Two crosspieces carry a 75 mm tube under the frame of a pool robot, and this is one of them. Take the datum midway between the two frame rails, level with their undersides. The rails are parallel 20 mm pipes at ±27 mm with vertical 4.5 mm holes on their centre lines. The tube runs parallel to them, its crown 18 mm below the datum, with a 4.5 mm hole in the crown.

The tube must not rock. A pull on its end puts 117 N down on one crosspiece, and a knock on the thruster below the tube puts 3.3 N m on it about the tube's length. Everything is under water and must flood. The yearly need is 200.

I saw it from the same kind of pipe as a frame would use, PP-R 20 x 3.4, at 70 mm, which leaves 8 mm beyond the centre of each rod hole. It floats, and its open ends flood it.

The pipe is 20 mm deep and the gap to the tube is 18, so a ball cutter mills a bed 2 mm deep to the tube's 37.5 mm radius. The bed comes out 24 mm wide. Without it two round pipes would cross at a point and the screw would bend. With it, 3.3 N m over half the bed, 12 mm, becomes a straight pull of about 270 N. The wall under the bed is still 1.4 mm thick.

Three 4.5 mm holes go through both walls for M4, at the middle for the tube and at ±27 mm for the rails. The 117 N pull bends the middle with 117 x 54 / 4 = 1,580 N mm, about 4 MPa at the weakened section.

The model, in build123d:

```python
"""Hanger, along x, z up; the origin is the middle of its axis, 10 mm below the datum at the rails' undersides."""

import math
from build123d import *

PIPE_D, PIPE_WALL = 20, 3.4  # PP-R water pipe 20 x 3.4, EN ISO 15874: lighter than water, so small floats carry the vehicle
FIT_D, FIT_LEG = 27, 27  # outside of tees and elbows; from their centre to each mouth
MARK_H = 0.3
BOTH_WALLS = 24
PIPE_R, FIT_R = PIPE_D / 2, FIT_D / 2
TOP_WIDTH = 280
BOTTOM_WIDTH = 316
POST_SPAN = 208
SPLAY = math.asin((BOTTOM_WIDTH - TOP_WIDTH) / 2 / POST_SPAN)
BOTTOM_Z = FIT_R + MARK_H
TOP_Z = BOTTOM_Z + POST_SPAN * math.cos(SPLAY)
TWIN_X = FIT_LEG
TUBE_D = 75
HANGER_L = 70
HANGER_Z = TOP_Z - PIPE_D
COPE = 2
TUBE_R = TUBE_D / 2
TUBE_Z = HANGER_Z - PIPE_R + COPE - TUBE_R
M4_CLEAR = 4.5
LOW = (Align.CENTER, Align.CENTER, Align.MIN)
HANGER_HOLES = [(k * TWIN_X, 0, M4_CLEAR, BOTH_WALLS) for k in (-1, 0, 1)]


def pipe(length, holes=(), d=PIPE_D, wall=PIPE_WALL):
    with BuildPart() as part:
        with BuildSketch(Plane.YZ):
            Circle(d / 2)
            Circle(d / 2 - wall, mode=Mode.SUBTRACT)
        extrude(amount=length / 2, both=True)
        for x, angle, size, depth in holes:
            with Locations(Location((x, 0, 0), (angle, 0, 0)) * Pos(0, 0, d / 2 - depth)):
                Cylinder(size / 2, depth + 1, align=LOW, mode=Mode.SUBTRACT)
    return part.part


with BuildPart() as part:
    add(pipe(HANGER_L, HANGER_HOLES))
    with Locations((0, 0, TUBE_Z - HANGER_Z)):
        Cylinder(TUBE_R, PIPE_D, rotation=(90, 0, 0), mode=Mode.SUBTRACT)

result = part.part
```
